One finger of a servo gripper slides 16.65 mm across the frame's front wall, holds 3 N of grip every day and 15 N now and then at x = 27, and must accept M3 screws for pupils' own fingertips. With x forward from the crank axis and heights from the frame's plate, the wall's face is at x = 12.4 and goes down to -13.8; both its lips are 1.5 mm high and thicken by 12 degrees towards their roots, the upper 1.4 mm thick at the crest, with a 2 mm groove behind, the lower 0.75 mm. The link that pulls the jaw turns about x = 1.7, lies from 2.6 to 5.4, and has a 3.8 mm counterbore, 1.9 mm deep, under a 3.1 mm hole; a servo case stands behind the wall up to x = 10, and a 27 x 18.6 mm pad is glued to the gripping face, 6.3 mm inward of the link's pivot. With the jaws shut, that pivot is 9.3 mm to the side of the crank axis, beside the crank's 10.2 mm wide bearing and under its disc, which is hollowed to leave room up to 6.9. We need 10,000 a year.

Gripping so far ahead of the wall tries to cock the jaw, and its guide is only 11.3 mm long. The bearing faces are therefore closest, at 0.025 mm, where they carry the grip, and fall away by 0.9 degrees or more, which also serves as mould draft. A tongue and a hook each reach 1.3 mm behind their lips. The tail, 2.5 mm thick, lies on the plate and bends where it leaves the finger, so that corner has a 0.7 mm radius.

The finger is a tapered ABS box, open on its outer side, with a 2.5 mm gripping wall that toes in by 0.75 degrees so the tips meet first. Two bosses have 4 mm holes for M3 heat-set inserts, and two 2 mm holes locate a fingertip. The link's pin is moulded on and heat-staked, so it can't be lost. A pocket in the guide face holds grease.

The model, in CadQuery:

```python
"""Right jaw."""

from math import cos, radians, tan
import cadquery as cq

DRAFT = 0.5  # degrees, on walls and bores
FREE_DRAFT = 1  # degrees, where nothing fits
PLAY = 0.2  # of pivots and guides
LIFT = 0.1  # between faces that lie on each other
EDGE = 0.4  # radius of rounded edges
BLEND = 0.6  # radius of inside corners
LEAD_IN = 0.3
SEAM_WIDTH, SEAM_DEPTH = 0.25, 0.1  # of the lines and steps that the tools leave
SERVO_WIDTH = 20
FRONT = 12.4
CHANNEL = SERVO_WIDTH + PLAY
FRONT_DEPTH = 13.8
UPPER_LIP, LOWER_LIP = 1.4, 0.75  # the rails along the front wall, at their crests
LIP_HEIGHT, FLANK = 1.5, 12  # a rail thickens toward its root by this angle
RAIL_ROUND = 0.2  # at the lightly loaded corners of rails and jaws
TONGUE_ROUND = 0.6
GROOVE = 2
PIN_OFFSET = 1.7  # the right jaw's pin stands this far ahead of the crank axis, the left one as far behind
PIN_HOLE, NECK_HOLE, NECK_LENGTH = 3.8, 3.1, 0.9
PIN, NECK = PIN_HOLE - PLAY, NECK_HOLE - 1.5 * PLAY  # the neck runs free, so that the load stays near the root
GUSSET = 0.2  # at a pin's root
PIN_HEAD, PIN_CROWN = 3.8, 3.3  # catches by 0.35 all round; staked, as ABS can't snap over so much
JAW_INNER, JAW_OUTER = -6.3, 5
JAW_TOP, JAW_BOTTOM = 2.5, -16.3
JAW_WALL = 2.5
GUIDE_GAP, GUIDE_DRAFT = 0.025, 0.9
NOSE, NOSE_DRAFT = 2, 2.5  # length and degrees: the tongue tapers toward its inner end, so that a cocked jaw doesn't load that edge
NOSE_Y = JAW_INNER + NOSE
ROOT = FRONT + GUIDE_GAP
ROOT_RELIEF, ROOT_ROUND = 0.3, 0.7  # the root stands back from the upper lip, to make room for a radius under the tail, which bends there
FOOT_RELIEF, FOOT_RELIEF_HEIGHT = 0.6, 1.1  # makes room for the same radius where the foot leaves the root
TOE_IN = 0.75  # degrees: the tips meet first, and the pads come parallel as the grip cocks and bends the jaws
KNEE, TIP, TIP_WIDTH = 18, 40.7, 3.2
RAMP = 2.4  # over this length the pocket runs out at the tip
TAIL_END, TAIL_WIDTH, TAIL_CORNER = -5, 5.8, 1
INNER_SHOULDER, OUTER_SHOULDER, SHOULDER_RADIUS = (1.7, 5.8), (4, 6.8), 3.5
CATCH = LIP_HEIGHT - PLAY  # how far tongue and hook reach behind their lips
HOOK_TIP = CATCH - FRONT_DEPTH
HOOK_GAP = PLAY - GUIDE_GAP  # the lower lip keeps its running play between root and hook at the guide's outer end
HOOK_BACK = CHANNEL / 2 + PLAY  # clear of the servo's case
GUIDE_SPLIT, SHUT_OFF = -2.6, 3  # height and slope at which the two halves of the mould pass each other in the guide
GREASE_POCKET, GREASE_DEPTH, GREASE_LAND = 7, 0.4, 2  # in the root, facing the front wall
JAW_PIN_TOP = 6.4
SEAM = [(TAIL_END - 1, 0), (ROOT + 0.5, 0), (20, -4.8), (TIP + 1, -4.8)]  # (x, y) of the parting line
TAIL_SEAM_X = 9.9
JAW_MIDDLE = (JAW_TOP + JAW_BOTTOM) / 2
BOSS, BOSS_TOP = 7.7, -2.2
INSERT_X = (20.1, 32.5)
INSERT_HOLE = 4
PEG_HOLE, PEG_X, PEG_PITCH = 2, 36.7, 9.6
PAD_LENGTH = 27
PAD_START = TIP - PAD_LENGTH
LINK_THICK = 2.8


def lean(length, angle=DRAFT):
    return length * tan(radians(angle))


def rounded(outline, *corners):
    """A sketch of an outline, with a radius at the corner that lies nearest to each given point."""
    sketch = cq.Sketch().polygon([*outline, outline[0]])
    for (x, y), radius in corners:
        sketch = sketch.reset().vertices(cq.selectors.NearestToPointSelector((x, y, 0))).fillet(radius)
    return sketch.reset()


def pivot_pin(length, height):
    """A pin on z = 0 for a piece that is length thick: gusset, bearing, neck, and the head."""
    shoulder, neck_top = length - NECK_LENGTH - LIFT, length + 2 * LIFT
    profile = [
        (0, -PLAY), (PIN / 2 + GUSSET + PLAY, -PLAY), (PIN / 2, GUSSET), (PIN / 2, shoulder), (NECK / 2, shoulder),
        (NECK / 2, neck_top), (PIN_HEAD / 2, neck_top), (PIN_CROWN / 2, height), (0, height),
    ]
    return (
        cq.Workplane("XZ")
        .polyline(profile).close()
        .revolve(360, (0, 0, 0), (0, 1, 0))
        .cut(cq.Workplane("XY", origin=(0, 0, height)).box(PIN_HEAD, SEAM_WIDTH, 2 * SEAM_DEPTH))
    )


def upper_flank(z):
    """x of the face that a jaw's tongue pulls on."""
    return FRONT - UPPER_LIP - lean(-z, FLANK)


def lower_flank(z):
    """x of the face that a jaw's hook pulls on."""
    return FRONT - LOWER_LIP - lean(z + FRONT_DEPTH, FLANK)


def grip_face(x):
    """y of the face that a jaw's pad sticks on."""
    return JAW_INNER - lean(x - PAD_START, TOE_IN)


def upper_section(spread, drop):
    """Section of the upper guide where the draft has widened it by spread, and lowered its bottom by drop."""
    top, crest, bottom = GUIDE_GAP + spread, spread - CATCH, GUIDE_SPLIT - drop
    back, root = upper_flank(0) - GROOVE + PLAY + GUIDE_GAP + spread, ROOT + ROOT_RELIEF + spread
    flank = [(upper_flank(z) - GUIDE_GAP - spread / cos(radians(FLANK)), z) for z in (top, crest)]
    return rounded(
        [(TAIL_END - 1, top), (TAIL_END - 1, bottom), (root, bottom), (root, top), *flank, (back, crest), (back, top)],
        (flank[0], TONGUE_ROUND + spread), (flank[1], RAIL_ROUND - spread), ((root, top), ROOT_ROUND + spread),
    )


def upper_guide():
    """The room in a jaw for plate and upper lip: closest where the tongue's nose begins, with the root set back."""
    inward, outward = NOSE + 1, JAW_OUTER - NOSE_Y + 1
    closest = upper_section(0, 0)
    inner_end = upper_section(lean(inward, NOSE_DRAFT), lean(inward, NOSE_DRAFT))
    outer_end = upper_section(lean(outward, GUIDE_DRAFT), lean(outward, SHUT_OFF))
    nose = (
        cq.Workplane("XZ", origin=(0, NOSE_Y, 0))
        .placeSketch(closest, inner_end.moved(cq.Location((0, 0, inward))))
        .loft()
    )
    room = (
        cq.Workplane("XZ", origin=(0, NOSE_Y, 0))
        .placeSketch(closest, outer_end.moved(cq.Location((0, 0, -outward))))
        .loft()
    )
    return room.union(nose)


def lower_section(y):
    """Section of the lower guide at y."""
    spread = lean(JAW_OUTER - y, GUIDE_DRAFT)
    top, tip, foot = spread - LIP_HEIGHT, HOOK_TIP - spread, -FRONT_DEPTH - GUIDE_GAP - spread
    root, relief = ROOT + spread, ROOT + FOOT_RELIEF + spread
    relief_top = -FRONT_DEPTH - GUIDE_GAP + FOOT_RELIEF_HEIGHT + spread
    flank = [(lower_flank(z) - HOOK_GAP - spread / cos(radians(FLANK)), z) for z in (tip, foot)]
    return rounded(
        [(TAIL_END - 1, top), (TAIL_END - 1, tip), *flank, (relief, foot), (relief, relief_top), (root, relief_top), (root, top)],
        (flank[1], RAIL_ROUND), ((relief, foot), ROOT_ROUND),
    ).moved(cq.Location((0, 0, -y)))


def lower_guide():
    """The room in a jaw for front wall and lower lip: closest at the jaw's outer end, with the hook set back and the root relieved above the foot."""
    return cq.Workplane("XZ").placeSketch(lower_section(JAW_OUTER + 1), lower_section(JAW_INNER - 1)).loft()


inner, outer, tail = JAW_INNER, JAW_OUTER, TAIL_WIDTH / 2
floor, reach = inner + JAW_WALL, outer - inner
spread = lean(reach)

# top and bottom step at the seam, and fall away from it by the draft
sections = []
for x, y in SEAM:
    top = [(y + reach, spread), (y, 0), (y, SEAM_DEPTH), (y - reach, SEAM_DEPTH + spread)]
    points = [(x, at, JAW_TOP - fall) for at, fall in top] + [(x, at, JAW_BOTTOM + fall) for at, fall in reversed(top)]
    sections.append(cq.Wire.makePolygon(points, close=True))
ridged = cq.Solid.makeLoft(sections, True)

# the pocket is open to the outer side and runs out at the tip
pocket_height = JAW_TOP - JAW_BOTTOM - 2 * JAW_WALL - 2 * spread
pocket_bottom = cq.Sketch().rect(TIP, pocket_height).vertices().fillet(BLEND).reset()
pocket_mouth = cq.Sketch().rect(TIP + 2 * spread, pocket_height + 2 * spread).vertices().fillet(BLEND + spread).reset()
run_out = (
    cq.Workplane("XY")
    .polyline([(TIP - RAMP, floor), (TIP, inner), (2 * TIP, inner), (2 * TIP, reach), (TIP, reach), (TIP, grip_face(TIP) + TIP_WIDTH + EDGE)])
    .close()
    .extrude(TIP, both=True)
)
pocket = (
    cq.Workplane(cq.Plane(origin=(ROOT + JAW_WALL + TIP / 2, floor, JAW_MIDDLE), xDir=(1, 0, 0), normal=(0, 1, 0)))
    .placeSketch(pocket_bottom, pocket_mouth.moved(cq.Location((0, 0, reach))))
    .loft()
    .faces("<Y").edges().fillet(EDGE)
    .cut(run_out)
)

plan = [
    (TAIL_END, -tail), (INNER_SHOULDER[0], -tail), (INNER_SHOULDER[1], inner), (PAD_START, inner), (TIP, grip_face(TIP)),
    (TIP, grip_face(TIP) + TIP_WIDTH), (KNEE, outer), (OUTER_SHOULDER[1], outer), (OUTER_SHOULDER[0], tail), (TAIL_END, tail),
]
shoulders = cq.selectors.BoxSelector((0, inner - 1, JAW_BOTTOM - 1), (FRONT, outer + 1, JAW_TOP + 1))
finger = (
    cq.Workplane("XY", origin=(0, 0, JAW_BOTTOM - LIFT / 2))
    .polyline(plan).close()
    .extrude(JAW_TOP - JAW_BOTTOM + LIFT)
    .edges("|Z").edges(shoulders).fillet(SHOULDER_RADIUS)
    .edges("|Z").edges("<X").fillet(TAIL_CORNER)
    .faces("|Z").edges().fillet(EDGE)
    .intersect(ridged)
)

# the guide: the tail lies on the plate, a tongue runs in its groove, and a hook holds the lower lip
finger = finger.cut(upper_guide()).cut(lower_guide())
behind_hook = (
    cq.Workplane("XY", origin=(0, 0, JAW_BOTTOM - 1))
    .polyline([(TAIL_END - 1, -reach), (HOOK_BACK + spread, -reach), (HOOK_BACK, 0), (HOOK_BACK + spread, reach), (TAIL_END - 1, reach)])
    .close()
    .extrude(JAW_MIDDLE - JAW_BOTTOM)
)
grease = (
    cq.Workplane("XZ", origin=(ROOT, outer - GREASE_LAND, (GUIDE_SPLIT - FRONT_DEPTH) / 2))
    .rect(2 * GREASE_DEPTH, GREASE_POCKET)
    .workplane(offset=reach)
    .rect(2 * GREASE_DEPTH + 2 * spread, GREASE_POCKET + 2 * spread)
    .loft()
)
finger = finger.cut(behind_hook).cut(grease)
# a seam crosses the tail above the tongue
finger = finger.cut(cq.Workplane("XY", origin=(TAIL_SEAM_X, 0, JAW_TOP)).box(SEAM_WIDTH, 2 * reach, 4 * SEAM_DEPTH))

finger = finger.cut(pocket)

# bosses for the inserts and two peg holes, which take finger extensions
boss_height = BOSS_TOP - floor
for x in INSERT_X:
    finger = finger.union(
        cq.Solid.makeCone(BOSS / 2, BOSS / 2 - lean(boss_height, FREE_DRAFT), boss_height, cq.Vector(x, floor, JAW_MIDDLE), cq.Vector(0, 1, 0))
    )
finger = finger.edges("%CIRCLE").filter(lambda e: abs(e.radius() - BOSS / 2) < 0.001).fillet(EDGE)
finger = (
    finger
    .copyWorkplane(cq.Workplane(cq.Plane(origin=(0, BOSS_TOP, JAW_MIDDLE), xDir=(1, 0, 0), normal=(0, 1, 0))))
    .pushPoints([(x, 0) for x in INSERT_X])
    .cskHole(INSERT_HOLE, INSERT_HOLE + 2 * LEAD_IN, 90)
    .pushPoints([(PEG_X, -PEG_PITCH / 2), (PEG_X, PEG_PITCH / 2)])
    .hole(PEG_HOLE)
)

# the link's pin
finger = finger.union(pivot_pin(LINK_THICK, JAW_PIN_TOP - JAW_TOP).translate((PIN_OFFSET, 0, JAW_TOP)))

result = finger
```
